Please design the part that keeps a dry backup bearing (6901, 24 mm outside, 12 mm bore) in its 304 steel carrier at the top of a vacuum pump. Take the bearing's upper face as datum. Above it the carrier's 24 mm bore runs on for 1.8 mm, then an M25 x 1 thread follows up to 8 mm. From 6.5 mm upward the space must stay free for a bar that turns the carrier. An 11.7 mm shaft passes through at 48,000 rpm, clockwise seen from above.

The bearing works only when the rotor lands without power. It then takes radial load, and its outer ring is dragged round with the shaft. Touch nothing but that outer ring. Bearings are changed from above at each five-year overhaul. High vacuum, no lubricant, baked at 90 °C; 600 a year.

The bearing has to come out at overhaul, so a threaded ring holds it. It is turned from 304, with the driver slot milled afterwards. 304 needs no coating in vacuum and expands with the carrier. Dry 304 threads can seize on each other, so it should be run in slowly and tightened lightly; no axial load asks for more.

A 23.6 mm nose, 1.8 mm long, reaches through the plain bore to the bearing. The full thread starts 0.7 mm above the end of the carrier's thread, so the nose meets the bearing before the thread runs out. The 20.5 mm bore keeps contact to the outermost 1.75 mm of the bearing's face and clears the shaft by 4.4 mm.

The thread is right-handed: a landing rotor drags the outer ring clockwise, which tightens it. The height is 6.5 mm, just under the carrier's bar. A 3 mm slot, 1.5 mm deep, takes the driver.

The part in FreeCAD (millimetres):

```python
"""Lock ring."""

import FreeCAD as App
import Part
from FreeCAD import Vector

LOCK_THREAD = (25, 1)
DRIVER_SLOT = (3, 1.5)
BEARING = (6, 12, 6)
LOCK_H = 6.5
CHAMFER = 0.6


def turned(*points):
    """Revolves a section of (r, z) points about z."""
    outline = [Vector(r, 0, z) for r, z in points]
    section = Part.Face(Part.makePolygon(outline + outline[:1]))
    return section.revolve(Vector(0, 0, 0), Vector(0, 0, 1), 360)


major, nose, bore = LOCK_THREAD[0] / 2, BEARING[1] - 0.2, BEARING[1] - 1.75
lock = turned(
    (bore, 0),
    (nose, 0),
    (nose, 1.8),
    (major, 2.5),
    (major, LOCK_H - CHAMFER),
    (major - CHAMFER, LOCK_H),
    (bore, LOCK_H),
)

slot_l = 2 * major + 2
slot_w, slot_d = DRIVER_SLOT
slot = Part.makeBox(slot_l, slot_w, slot_d, Vector(-slot_l / 2, -slot_w / 2, LOCK_H - slot_d))

result = lock.cut(slot)
Part.show(result)
```
